This cap closes the lower end of a servo's motor and holds the rotor's lower bearing, 5 mm outside and 2 mm wide, under about 4 N. With its underside as datum and heights in mm, the case's 17.03 bore starts at 0.6 and has a 3.0 wide notch in its mouth toward +x, up to 1.4 and right through the bore's wall, with free space behind it; the bearing lies at 0.5–2.5 with 0.2 of float beneath, a sensor ring of 15.0 outside and 8.8 bore at 0.9–1.3, hot coil ends above it, and the stator's face at 2.6. Three 0.8 pins at x=5.4, y=−4, 0 and 4, and six 0.45 pins at x=−5.4, 1.27 apart, pass down to a circuit board that is pressed against the underside and soldered there; 5,000 caps a year.

Hot windings on one side and soldering on the other rule out common plastics. Glass-filled PPS stands both and insulates the pins. The cap is injection moulded, and the bearing seat is milled afterwards, because it has to be true to the rotor.

It is a shallow cup of 16.8 mm with a 0.85 mm floor, which just clears the sensor ring. Its rim meets the stator's face.

Six crush ribs reach 17.12 mm over their tips. In the 17.03 mm bore they give way by 0.045 mm each and centre the cap while its glue sets.

A lug, 2.8 mm across, drops into the case's notch and turns the cap to the pins. The thick pins have 1.2 mm holes, and the row of six shares one slot, since such holes 1.27 mm apart would leave walls of only 0.07 mm.

The bearing's boss is 6.7 mm across, with 0.85 mm of wall, and passes inside the sensor ring.

The part in build123d (millimetres):

```python
"""Motor end cap. Its underside lies on z = 0; the constants that end in _Z count from the servo's base, 3.0 mm below it."""

from typing import NamedTuple
from build123d import *

SEAM_BREAK = 0.15
LEAD_IN = 0.3
RIB_R = 0.3  # crush ribs of the moulded pieces


class Bearing(NamedTuple):
    bore: float
    outside: float
    width: float
    inner_land: float
    outer_land: float


STATOR_D = 17.0
STATOR_Z = 5.6
BEARING_BOSS_D = 6.7
MOTOR_BEARING, MOTOR_BEARING_Z = Bearing(1.5, 5, 2, 2.6, 4.2), (3.5, 10.0)  # 691X
ROTOR_FLOAT = 0.2  # under the lower bearing; the magnet sits low in the stack and draws the upper one onto its seat
CAP_D, CAP_Z, CAP_WALL, CAP_FILLET, CAP_BOSS_Z = 16.8, 3.0, 0.85, 0.25, 5.2
CAP_RIBS, CAP_RIB_D = 6, 17.12
CAP_LUG_D = 2.8
CAP_LUG_R = 8.3
CAP_LUG_H = 1.2
PIN_ROW, SENSE_PITCH = 5.4, 1.27
PHASE_PINS = [(PIN_ROW, y) for y in (-4.0, 0, 4.0)]  # from the motor's axis
SENSE_PINS = [(-PIN_ROW, SENSE_PITCH * (k - 2.5)) for k in range(6)]
CAP_HOLE = 1.2
BASE = (Align.CENTER, Align.CENTER, Align.MIN)


def level(z):
    return Plane.XY.offset(z)


def lead_in(d, x, z, way, size=LEAD_IN):
    """The chamfer at the mouth of a bore on the centre plane; way is 1 if the bore runs up from z, -1 if down."""
    with BuildPart() as cone:
        with Locations(Plane((x, 0, z), z_dir=(0, 0, way))):
            Cone(d / 2 + size, d / 2 - size, 2 * size, align=BASE)
    return cone.part


def crush_rib(height):
    """Upright, with a pointed top that leads it in."""
    with BuildPart() as rib:
        Cylinder(RIB_R, height - 2 * RIB_R, align=BASE)
        with Locations((0, 0, height - 2 * RIB_R)):
            Cone(RIB_R, RIB_R / 5, 2 * RIB_R, align=BASE)
    return rib.part


stock = 0

height, boss, shoulder = STATOR_Z - CAP_Z, CAP_BOSS_Z - CAP_Z, MOTOR_BEARING_Z[0] - ROTOR_FLOAT - CAP_Z + stock
rib = crush_rib(height - LEAD_IN)
with BuildPart() as cap:
    Cylinder(CAP_D / 2, height, align=BASE)
    chamfer(cap.edges().group_by(Axis.Z)[-1], SEAM_BREAK)
    with PolarLocations(CAP_RIB_D / 2 - RIB_R, CAP_RIBS, 180 / CAP_RIBS):
        add(rib)
    with Locations((CAP_LUG_R, 0)):
        Cylinder(CAP_LUG_D / 2, CAP_LUG_H, align=BASE)
    with BuildSketch(level(CAP_WALL)):
        Circle(STATOR_D / 2 - CAP_WALL)
        Circle(BEARING_BOSS_D / 2, mode=Mode.SUBTRACT)
    extrude(amount=height, mode=Mode.SUBTRACT)
    fillet(cap.edges().filter_by_position(Axis.Z, CAP_WALL, CAP_WALL), CAP_FILLET)
    with Locations((0, 0, boss)):
        Cylinder(BEARING_BOSS_D / 2, height, align=BASE, mode=Mode.SUBTRACT)
        CounterBoreHole(MOTOR_BEARING.outer_land / 2, MOTOR_BEARING.outside / 2 - stock, boss - shoulder)
    add(lead_in(MOTOR_BEARING.outside, 0, boss, -1), mode=Mode.SUBTRACT)
    with BuildSketch():
        with Locations(*PHASE_PINS):
            Circle(CAP_HOLE / 2)
        with Locations((-PIN_ROW, 0)):
            SlotCenterToCenter(SENSE_PINS[-1][1] - SENSE_PINS[0][1], CAP_HOLE, rotation=90)
    extrude(amount=CAP_WALL, mode=Mode.SUBTRACT)

result = cap.part
```
